Each arm of a cargo drone ends in a position lamp, and this part holds it. Datum: the arm's axis, with x measured outward from the rotor's axis, in mm.

The arm ends in a clamp with a 39 mm bore, open at x = 42. The tube ends inside it at x = 15, and the power leads that rise from there to the housing reach out to x = 33.5. Three screws draw the clamp shut on the arm's tube, and nothing may hinder that. Its wall has a 3.4 mm hole at x = 38 on the −y side. Above, a motor housing reaches out to x = 54, with its underside 23 above the axis.

The lamp is a round circuit board, 40 mm across, under a lens 45 mm across, with a tab that hangs to 38 below the axis; the lens must stand clear of the housing's front. Two M3 screws at y = ±16 go through both and reach 8 past the board's seat. A thin lead comes along the axis. Vibration is constant. 1,800 a year.

Everything about the lamp but the lens's tab is round, and the tab stands free, so the holder is turned from 6061-T6 bar, then drilled and tapped. Metal threads stand the vibration, but don't keep a screw from working loose. The radial screw is therefore set with threadlocker, and the lens screws have a nylon patch, since threadlocker can crack a clear plastic lens.

A spigot 8 mm long enters the clamp and ends at x = 34. That is only 0.5 mm from the power leads, which give under vibration and would chafe on its metal rim. Each of them must therefore get a braided polyester sleeve from the tube's end up into the housing. At 38.6 mm the spigot has 0.4 mm of play in the 39 mm bore, so the clamp closes on the tube and not on the holder. The play means the clamp can't grip the holder either. A radial M3 in the middle of the spigot does, through the clamp's own hole.

In front is a 45 mm disc of the lens's diameter, which passes 0.5 mm under the housing. It is 14 mm thick and brings the lens's seat to x = 56, 2 mm ahead of the housing. Two M3 threads 10 mm deep take the lens screws. A 22 mm bore lets the lead through and saves weight.

CAD program (CadQuery, mm):

```python
"""Lamp holder. Its z axis is the arm's axis and points outward; z = 0 is the lens's seat, at x = 56 from the rotor's axis. y is the arm's y."""

import math
import cadquery as cq


def tan(degrees):
    return math.tan(math.radians(degrees))


TAP_DRILL = {3: 2.5, 4: 3.3, 5: 4.2, 6: 5.0, 8: 6.8}
TAP_RUNOUT = 3  # drilled beyond a blind thread
LEAD_IN = 0.5
CLAMP_X = (-45, 42)
CLAMP_BORE = 39
LAMP_D, LAMP_X, LAMP_SPIGOT, LAMP_BORE, LAMP_SCREW_Y, LAMP_THREAD = 45, 56, 8, 22, 16, 10
HOLDER_PLAY, HOLDER_SCREW_X = 0.4, CLAMP_X[1] - LAMP_SPIGOT / 2  # the spigot never keeps the clamp off the tube


def blind_thread(size, depth):
    """The room of a blind tapped hole, down from z = 0."""
    core, floor = TAP_DRILL[size] / 2, -depth - TAP_RUNOUT
    return (
        cq.Workplane("XZ")
        .polyline([(0, 0), (size / 2, 0), (size / 2, -depth), (core, -depth), (core, floor), (0, floor - core / tan(70))])
        .close()
        .revolve(360, (0, 0), (0, 1))
    )


HOLDER_BACK = CLAMP_X[1] - LAMP_X
HOLDER_R = (CLAMP_BORE - HOLDER_PLAY) / 2
HOLDER_PROFILE = [(HOLDER_R - LEAD_IN, HOLDER_BACK - LAMP_SPIGOT), (HOLDER_R, HOLDER_BACK - LAMP_SPIGOT + LEAD_IN), (HOLDER_R, HOLDER_BACK), (LAMP_D / 2, HOLDER_BACK), (LAMP_D / 2, 0)]
LAMP_SCREWS = [(0, -LAMP_SCREW_Y), (0, LAMP_SCREW_Y)]

holder = (
    cq.Workplane("XZ")
    .polyline([(LAMP_BORE / 2, HOLDER_BACK - LAMP_SPIGOT), *HOLDER_PROFILE, (LAMP_BORE / 2, 0)])
    .close()
    .revolve(360, (0, 0), (0, 1))
)
for x, y in LAMP_SCREWS:
    holder = holder.cut(blind_thread(3, LAMP_THREAD).translate((x, y, 0)))
holder = holder.cut(
    cq.Workplane("XZ", origin=(0, 0, HOLDER_SCREW_X - LAMP_X)).circle(3 / 2).extrude(LAMP_D)
)

result = holder
```
